- Axle of a sliding gear, and the rod by which a push button moves it.
- Datum: z from the actuator's back face, inward positive. A steel wall lies behind it at z -2.
- Runs in two plastic bores of 3.1 mm: z 0 to 5, and z 20.1 to 29.5.
- Carries a gear 9.5 mm long at z 10 to 19.5, which turns on it and must move endwise with it. Side load about 30 N.
- A coil spring, 5.6 mm outside, stands on z 29.5 and needs an upper seat on the pin at z 47.8. It pushes with 8.3 to 10.6 N.
- The button's socket slips over the top end; it starts at z 49 and is closed at z 59.5.
- Stroke: 4 mm toward z = 0. At rest, whatever holds the gear from above stops against the plastic at z 20.1.
- Annual need: 5,000.

Gear and spring need seats on the pin. Shoulders would have to be turned down from thicker bar, so I keep it at 3 mm throughout and cut three equal grooves, 2.3 mm across and 0.7 wide, for standard 0.6 mm clips. Two hold the gear with 0.2 mm of end play, and the upper of them is also the stop at rest. The third seats the spring.

Bright bar of stainless 303 is already at size, so the lathe only cuts the grooves, the length and a 0.3 mm chamfer at each end. The upper chamfer leads the pin into the button's socket.

It runs from z 2.5 to 59.5. At rest that leaves 2.5 mm in the lower bore; fully pressed, the end comes out to z -1.5, half a millimetre short of the steel wall.

CAD program (FreeCAD, mm):

```python
"""Release pin."""

import FreeCAD as App
import Part
from FreeCAD import Vector

CLIP_2 = (2.3, 6, 0.6)
SOCKET_Z = 49
BOARD_Z = 25.5
FIRST_Z = (10, 13, 19.5)
PIN_D = 3
RELEASE_Z = (2.5, 59.5)
SPRING_Z = BOARD_Z + 4, SOCKET_Z - 1.2
CLIP_Z = FIRST_Z[0] - 0.8, FIRST_Z[2], SPRING_Z[1]  # two clips hold the first gear, the third seats the spring


def make_washer(bore, outside, thickness):
    return Part.makeCylinder(outside / 2, thickness).cut(Part.makeCylinder(bore / 2, thickness))


pin = Part.makeCylinder(PIN_D / 2, RELEASE_Z[1] - RELEASE_Z[0], Vector(0, 0, RELEASE_Z[0]))
pin = pin.makeChamfer(0.3, [e for e in pin.Edges if isinstance(e.Curve, Part.Circle)])
groove = make_washer(*CLIP_2[:2], CLIP_2[2] + 0.1)
for z in CLIP_Z:
    pin = pin.cut(groove.translated(Vector(0, 0, z)))

result = pin
Part.show(result)
```
